This is one side wall of a centrifugal blower's housing, on the side where the belt runs. The datum is the wheel's axis, with x towards the outlet end and y up. A 328 mm wheel must pass in and out through it. An inlet ring and a bearing rail fix with M6 screws on a 182 mm radius, at 55, 125, 197, 203, 337 and 343°. A curved steel strip is welded to its inner face and reaches x = 297, y = 261 and x = -225; the outlet is at y = -232. A mounting angle takes four M6 screws at y = -217, x = -248, -113, 17 and 152. The motor plate pivots on an M10 bolt at (-15, 318), and its jack bears on a cross-piece welded on near (-252, 103). This side carries about 30 kg. The inner face can't be reached after welding. 300 a year.

One flat plate can hold everything in line, because the laser cuts every hole in the same setting. It is 1.52 mm galvanised steel.

The bore is 336 mm, 4 mm clear all round the wheel, so the wheel comes out once ring and bearing are off. The ten M6 places are 8.7 mm holes for clinch nuts, since nobody can hold a nut inside a welded housing. Between the bore and the nearest of these holes 9.6 mm of metal is left.

The outline follows its neighbours. It stands nearly 9 mm past the strip at the outlet end, as a landing for stitch welds. It rises to y = 336 to surround the 10.3 mm pivot hole, and runs out to x = -290 behind the jack's cross-piece. A 278 mm radius takes off the unused upper corner.

The part in CadQuery (millimetres):

```python
"""Drive side."""

from math import cos, radians, sin
import cadquery as cq

T_FRAME = 1.52
CLINCH_HOLE = 8.7
SCROLL_FRONT = 296
SCROLL_RADII = (204, 240, 278)
DROP = 232
SIDE_MARGIN, SIDE_TOP, SIDE_KNEE, SIDE_EAR, SIDE_BORE = 10, 336, -30, (-290, 108), 336
RING_PCD = 364
RING_BOLTS, RAIL_BOLTS = [[(RING_PCD / 2 * cos(radians(a)), RING_PCD / 2 * sin(radians(a))) for a in angles]
                          for angles in ((55, 125), (197, 203, 337, 343))]
ANGLE_HOLES = [(x, -217) for x in (-200, -65, 65, 200)]
AXIS_Y = -48
ANGLE_BOLTS = [(x + AXIS_Y, y) for x, y in ANGLE_HOLES]
CENTRES = 391
MOTOR_H = 90
MOTOR_LEAN = 35
PLATE_Y = CENTRES - MOTOR_H
HINGE_X = 170
HINGE_DOWN = 32
HINGE_HOLE = 10.3
LEAN = cq.Location((0, 0, 0), (0, 0, 1), MOTOR_LEAN)
HINGE = (LEAN * cq.Location((HINGE_X, PLATE_Y - HINGE_DOWN, 0))).toTuple()[0][:2]


def scroll_side(*more_holes):
    front = SCROLL_FRONT + SIDE_MARGIN
    knee_and_ear = cq.selectors.BoxSelector((SIDE_EAR[0] - 1, SIDE_EAR[1] - 1, -1),
                                            (SIDE_KNEE + 1, SIDE_TOP + 1, T_FRAME + 1))
    return (
        cq.Workplane("XY")
        .polyline([(SIDE_EAR[0], -DROP), (front, -DROP), (front, SIDE_TOP), (SIDE_KNEE, SIDE_TOP), SIDE_EAR])
        .close()
        .extrude(T_FRAME)
        .edges("|Z").edges(knee_and_ear).fillet(20)
        .edges("|Z").edges("<Y").fillet(3)
        .edges("|Z").edges(">X").edges(">Y").fillet(SCROLL_RADII[2])
        # the wheel goes in and out here
        .pushPoints([(0, 0)]).circle(SIDE_BORE / 2).cutBlind(T_FRAME)
        .pushPoints([*RING_BOLTS, *RAIL_BOLTS, *ANGLE_BOLTS, *more_holes])
        .circle(CLINCH_HOLE / 2).cutBlind(T_FRAME)
        .pushPoints([HINGE]).circle(HINGE_HOLE / 2).cutBlind(T_FRAME)
    )


result = scroll_side()
```
